Please design the sheet for the stator core of a six-pole servo motor. It turns at up to 4,500 rpm, so the field alternates at 225 Hz.

The core is bonded into a housing bore of 128 H7. A 4 mm pin stands 1.8 mm out of that bore at the bottom and must fix the core's angle. The rotor is 76.8 across and needs 0.6 mm of air all round. The winding is three-phase: nine coils, each spanning three slots, with one coil side to a slot. A coil side is 36 turns of two 0.95 mm wires, inside 0.25 mm of insulation. The motor gives 24 N m at peak. Quantity: 345,000 sheets a year.

Nine coils with one side to a slot make 18 slots. At 225 Hz eddy losses count, so the sheet is 0.35 mm M270-35A. A progressive die is the natural tool for 345,000 a year.

The outside is 127.9 mm, which leaves 0.05 a side for the bond. The bore is 78 mm, for the 0.6 mm of air. The teeth are 7 mm wide with parallel flanks, so the flux density stays even along them. The slots therefore widen outward and end in a round bottom at radius 55.5, which touches both flanks. About 8.4 mm of ring is left behind them.

A slot holds 72 × 0.71 = 51 mm² of copper in about 126 mm², a 40% fill that leaves room for insulation. The mouth is 2.6 mm wide. A notch 4.1 wide and 2 deep takes the pin. It lies behind a tooth, where the ring has most metal to spare.

The part in CadQuery (millimetres):

```python
"""Stator lamination."""

import math
import cadquery as cq

BOND = 0.05  # room for adhesive or resin, a side
DOWEL_D = 4
STATOR_SEAT_D = 128
SHEET_T = 0.35
STATOR_D, STATOR_BORE = STATOR_SEAT_D - 2 * BOND, 78
SLOTS, TOOTH_W, SLOT_TOP, SLOT_TOP_R, SLOT_BOTTOM, SLOT_MOUTH = 18, 7, 41, 0.8, 55.5, 2.6
STATOR_NOTCH_W, STATOR_NOTCH_DEPTH = DOWEL_D + 0.1, 2


def tan(degrees):
    return math.tan(math.radians(degrees))


def polar(r, degrees):
    return r * math.cos(math.radians(degrees)), r * math.sin(math.radians(degrees))


def slot_half_width(x):
    """Half the width of a slot at x, between teeth with parallel flanks."""
    return x * tan(180 / SLOTS) - TOOTH_W / 2 / math.cos(math.pi / SLOTS)


def mirrored(corners):
    return [*corners, *[(x, -y) for x, y in corners[::-1]]]


SLOT_CENTRE = (SLOT_BOTTOM + TOOTH_W / 2) / (1 + math.sin(math.pi / SLOTS))
SLOT_BOTTOM_R = SLOT_BOTTOM - SLOT_CENTRE

x, y = polar(SLOT_BOTTOM_R, 90 + 180 / SLOTS)
x += SLOT_CENTRE
SLOT_SIDE = [
    (x, y),
    (SLOT_TOP, slot_half_width(SLOT_TOP)),
    (STATOR_BORE / 2 + 1, SLOT_MOUTH / 2),
    (STATOR_BORE / 2 - 1, SLOT_MOUTH / 2),
]

slot = (
    cq.Workplane("XY")
    .polyline(mirrored(SLOT_SIDE))
    .threePointArc((SLOT_BOTTOM, 0), (x, y))
    .close()
    .extrude(SHEET_T)
    .edges("|Z")
    .filter(lambda e: abs(e.Center().x - SLOT_TOP) < 0.01)
    .fillet(SLOT_TOP_R)
)
slots = (
    cq.Workplane("XY")
    .polarArray(0, 0, 360, SLOTS)
    .eachpoint(lambda loc: slot.val().moved(loc))
)

# the notch runs 1 mm out past the rim
notch = (
    cq.Workplane("XY")
    .center(0, (STATOR_NOTCH_DEPTH - 1) / 2 - STATOR_D / 2)
    .rect(STATOR_NOTCH_W, STATOR_NOTCH_DEPTH + 1)
    .extrude(SHEET_T)
    .edges("|Z")
    .fillet(0.3)
)

lamination = (
    cq.Workplane("XY")
    .circle(STATOR_D / 2)
    .circle(STATOR_BORE / 2)
    .extrude(SHEET_T)
    .cut(slots)
    .cut(notch)
)

result = lamination
```
